A robot's elbow casting is screwed to the output of its reducer through a floor 6 mm thick, and must be centred there so that its axis agrees with a second bearing on the far side. Floor and output each have a 28 mm bore on that axis, the output's being free for at least 4 mm; twelve M3 cap screws on a 44 mm circle, with 5.5 mm heads on the floor's free side, carry the 56 N m. Design the part that does the centring, put in from the screws' side before the reducer arrives; 300 a year.

Clearance holes cannot centre the casting, so a plug does it through the two bores. The screws carry the torque by friction, and the plug only has to locate.

Its shank is 28.04 mm, a press fit in the casting's floor. Its nose is 27.98 mm, so that the reducer slides on, and stands 3.5 mm out of the floor. The step between the two lies inside the floor, so no part of the press fit reaches the reducer. A 0.5 mm chamfer leads the nose in.

A head 33 mm across and 2 mm thick stops the plug at the right depth. It stays 2.75 mm clear of the screw heads. The plug is solid and closes the bore as well.

It is turned from 6061. Shank and nose are cut in one chucking, because any offset between them would go straight into the joint.

CAD program (CadQuery, mm):

```python
"""J3 pilot."""

import cadquery as cq

LEAD = 0.5  # lead-in of seats and spigots
SLIDING, PRESSED = 0.02, 0.04  # play of the nose in the output's bore; grip of the shank in the casting
out_bore = 28
HEAD, LAP, NOSE = 2, 2.5, 3.5  # the plugs that centre the outputs of J2 and J3

floor = 6  # a link's thickness under the output screws
head, shank, nose = out_bore / 2 + LAP, (out_bore + PRESSED) / 2, (out_bore - SLIDING) / 2

# half section of (radius, z)
plug = (
    cq.Workplane("XZ")
    .polyline([
        (0, -floor - NOSE),
        (nose - LEAD, -floor - NOSE),
        (nose, -floor - NOSE + LEAD),
        (nose, 0.5 - floor),
        (shank, 1 - floor),
        (shank, 0),
        (head, 0),
        (head, HEAD - LEAD),
        (head - LEAD, HEAD),
        (0, HEAD),
    ])
    .close()
    .revolve(360, (0, 0), (0, 1))
)

result = plug
```
